- Needed: 500,000 a year, to hold two optical units in a transceiver's shell and close the openings above them.
- mm: x back from the cage's stop, z up from the shell's underside, y from centre.
- Optics on y ±3.125, z 4.9: barrel 2.92 to x 9.2, flange 4.2 to x 10, then a waist of 3.0 to x 11.05.
- Elastic rings ahead of the flanges push them rearward, and hold them about 0.4 further back until this part is in; a fibre plug adds about 6 N to each.
- Shell, open at the top: saddles 3.02 wide, x 5–7.55, widening slightly upward; then a space 10.8 wide to x 9.85, and 12.1 wide to x 10.9, where ribs outside y ±5.4 can take the push. Walls and ribs close in by 0.6° downward, to a floor at z 2.25.
- Cover's underside: z 7.8, from x 6.15.
- A thin sheet band passes over the saddles ahead of x 5.95, its inside at z 8.5, and needs support there.
- It goes in from above, after the optics.

Everything has to go straight down, so I make one piece with a flat top at z 7.8 and nearly all its work hanging below. That also suits a two-part die: zinc, nickel plated, because it closes part of the shield.

At the rear a fork 0.93 thick at its root drops behind both flanges. Slots 3.2 wide straddle the 3.0 waists and leave about 0.5 of flange bearing on each side. The fork's front is up to 0.02 tight against the flanges, and its lower end is bevelled by 0.55 over 1 mm, so pressing it down wedges the optics forward against the rings. Its outer ends rest on the ribs, which take the plugs' push.

At the front two tongues fill the saddles above the barrels, with sides that taper to match and undersides bored to 3.02. Small blocks on them rise to z 8.5 and carry the sheet band. A roof 0.7 thick ties tongues and fork together.

CAD program (FreeCAD, mm):

```python
"""Optics retainer. Two tongues shut the saddles and carry the collar; a fork wedges the flanges onto the gaskets and takes the plugs' push"""

import math

import FreeCAD as App
import Part
from FreeCAD import Vector

HEIGHT = 8.55
DRAFT = 0.6
GAP = 0.05
PLAY = 0.1
TUB_W = 12.1
CEILING = 7.8
CHEEK_Y = 5.4
PORT_PITCH = 6.25
AXIS_Z = 4.9
PORTS = (PORT_PITCH / 2, -PORT_PITCH / 2)
CATCH_X = -3.7
PORT_END = CATCH_X + 8.7
BARREL_D = 2.92
STRIP = 0.05
NECK_X = 6.05
BULKHEAD_X = 7.6
FLANGE_X = 9.2
FORK_X = 10
RIB_X = 10.9
FLANGE_D = 4.2
WAIST_D = 3


def strip(u0, u1, width, height, y=0, taper=0):
    """A block on the ceiling, from edge to edge along x and centred on y; it hangs down if height is negative."""
    h, w = abs(height), width / 2
    inset = h * math.tan(math.radians(taper))
    block = Part.makeWedge(
        u0, 0, -w, -w + inset, u0 + inset,
        u1, h, w, w - inset, u1 - inset,
    )
    block.rotate(Vector(0, 0, 0), Vector(1, 0, 0), 90 if height > 0 else -90)
    block.translate(Vector(0, y, CEILING))
    return block


def prism(points, direction):
    """A closed polygon, extruded."""
    return Part.Face(Part.makePolygon(points + points[:1])).extrude(direction)


def arch(x0, x1, y, r):
    """A round-topped passage along x, open to the bottom."""
    left, right = Vector(x0, y - r, AXIS_Z), Vector(x0, y + r, AXIS_Z)
    foot_left, foot_right = Vector(x0, y - r, 0), Vector(x0, y + r, 0)
    wire = Part.Wire([
        Part.makeLine(foot_left, left),
        Part.Arc(left, Vector(x0, y, AXIS_Z + r), right).toShape(),
        Part.makeLine(right, foot_right),
        Part.makeLine(foot_right, foot_left),
    ])
    return Part.Face(wire).extrude(Vector(x1 - x0, 0, 0))


inner, lead_z = TUB_W - 2 * PLAY, AXIS_Z - 1.5
plate = AXIS_Z + FLANGE_D / 2 + PLAY - CEILING
tongue_w = BARREL_D + PLAY
tongue_h = CEILING - AXIS_Z - 0.7
tongue_foot = tongue_w / 2 - tongue_h * math.tan(math.radians(2 * DRAFT))
waist_r = WAIST_D / 2 + PLAY

retainer = strip(BULKHEAD_X, RIB_X, 2 * (CHEEK_Y - PLAY), plate)
for y in PORTS:
    retainer = retainer.fuse(strip(PORT_END + GAP, RIB_X, BARREL_D, plate, y))

fork = strip(FORK_X - 0.03, RIB_X, inner, lead_z - 1 - CEILING, taper=DRAFT)
lead = prism(
    [
        Vector(FORK_X, -inner, lead_z),
        Vector(FORK_X, -inner, lead_z - 1),
        Vector(FORK_X + 0.55, -inner, lead_z - 1),
    ],
    Vector(0, 2 * inner, 0),
)
retainer = retainer.fuse(fork.cut(lead)).removeSplitter()

for y in PORTS:
    tongue = prism(
        [
            Vector(PORT_END + GAP, y - tongue_w / 2, CEILING),
            Vector(PORT_END + GAP, y - tongue_foot, CEILING - tongue_h),
            Vector(PORT_END + GAP, y + tongue_foot, CEILING - tongue_h),
            Vector(PORT_END + GAP, y + tongue_w / 2, CEILING),
        ],
        Vector(BULKHEAD_X - PORT_END - 2 * GAP, 0, 0),
    )
    collar = strip(
        PORT_END + GAP, NECK_X - GAP, tongue_w, HEIGHT - STRIP - CEILING, y, taper=2
    )
    retainer = retainer.fuse(tongue).fuse(collar).removeSplitter()

for y in PORTS:
    barrel = arch(PORT_END, FLANGE_X, y, tongue_w / 2)
    waist = arch(FLANGE_X, RIB_X, y, waist_r)
    retainer = retainer.cut(barrel).cut(waist)

result = retainer.removeSplitter()
Part.show(result)
```
